Joins a drone's propeller motor to the wing structure behind it. Datum: the motor's base face and axis.
- Motor: 1.8 kg, mass centre 45 mm ahead of the base, with a 0.4 kg propeller 113 mm ahead of it; four M5 threads on a 40 mm circle; a centring boss 12 mm across, 2 mm high.
- Wing: a shelf whose flat underside is 8 mm above the axis, with four M5 threads 53 and 67 mm behind the base, 16 mm apart across.
- The lower skin is only about 8 mm below the axis there. Keys and screws enter from below through 12 mm holes.
- Thrust 310 N forward, torque 12 N m, and 3.8 g across the axis.
- The motor must come off with these four screws.

120 a year, outdoors.

The motor wants a face square to its axis and the shelf a face along it, so the part is a T in section: a 40 x 40 x 6 mm plate with a tongue behind. I mill it in one piece from 6061-T6 flat bar, since a joint at the corner would carry everything.

The tongue is 40 mm wide and 12 mm thick, from the shelf at +8 to −4. It still passes between the heads of the motor's screws. Its own screws are countersunk from below, because the skin is 4 mm away.

A 22 mm hole pierces the tongue and leaves 18 x 12 mm of metal. At 3.8 g motor and propeller put 67 N x 73 mm + 15 N x 141 mm = 7 N m there, or 16 MPa. Torque pulls at the shelf screws with 12 N m / 16 mm = 750 N, shared by two. The boss recess is 3 mm deep, so the motor seats on its face.

CAD program (CadQuery, mm):

```python
"""Motor plate."""

import math
import cadquery as cq

NACELLE_FRONT = 762
CSK_5 = 11.2
CLEAR = {3: 3.4, 4: 4.5, 5: 5.5}     # clearance holes
MOTOR_ENDS = (6, -84)
MOTOR_BOSS = (12, 2)
MOTOR_CIRCLE = 40
MOTOR_PLATE, TONGUE, TONGUE_END = (40, 6), (-4, 8), 920  # side and thickness; underside and top of its tongue
TONGUE_SCREWS = (16, 14)
TONGUE_Y = 906


def corners(pattern, at=(0, 0)):
    return [(at[0] + u * pattern[0] / 2, at[1] + v * pattern[1] / 2) for u in (1, -1) for v in (1, -1)]


MOTOR_SCREWS = corners((MOTOR_CIRCLE * math.sqrt(0.5),) * 2)
PLATE_SCREWS = [(NACELLE_FRONT - y, x) for x, y in corners(TONGUE_SCREWS, (0, TONGUE_Y))]      # Z and Y
PLATE_WINDOW = (-112, 22)


def make_motor_plate():
    """The firewall behind the motor, X upward and Z forward along the axis, with the motor's base face at Z = -84; its tongue takes thrust and torque to the wing's shelf"""
    (side, thick), face, end = MOTOR_PLATE, MOTOR_ENDS[1], NACELLE_FRONT - TONGUE_END
    return (
        cq.Workplane("XZ")
        .polyline([(side / 2, face), (-side / 2, face), (-side / 2, face - thick), (TONGUE[0], face - thick), (TONGUE[0], end), (TONGUE[1], end),
                   (TONGUE[1], face - thick), (side / 2, face - thick)])
        .close()
        .extrude(side / 2, both=True)
        .copyWorkplane(cq.Workplane("XY", origin=(0, 0, face)))
        .pushPoints([(0, 0)])
        .hole(MOTOR_BOSS[0], MOTOR_BOSS[1] + 1)
        .copyWorkplane(cq.Workplane("XY", origin=(0, 0, face)))
        .pushPoints(MOTOR_SCREWS)
        .hole(CLEAR[5], thick)
        .copyWorkplane(cq.Workplane("ZY", origin=(TONGUE[0], 0, 0)))
        .pushPoints(PLATE_SCREWS)
        .cskHole(CLEAR[5], CSK_5, 90, TONGUE[1] - TONGUE[0])
        .copyWorkplane(cq.Workplane("ZY", origin=(TONGUE[0], 0, 0)))
        .pushPoints([(PLATE_WINDOW[0], 0)])
        .hole(PLATE_WINDOW[1], TONGUE[1] - TONGUE[0])
    )


result = make_motor_plate()
```
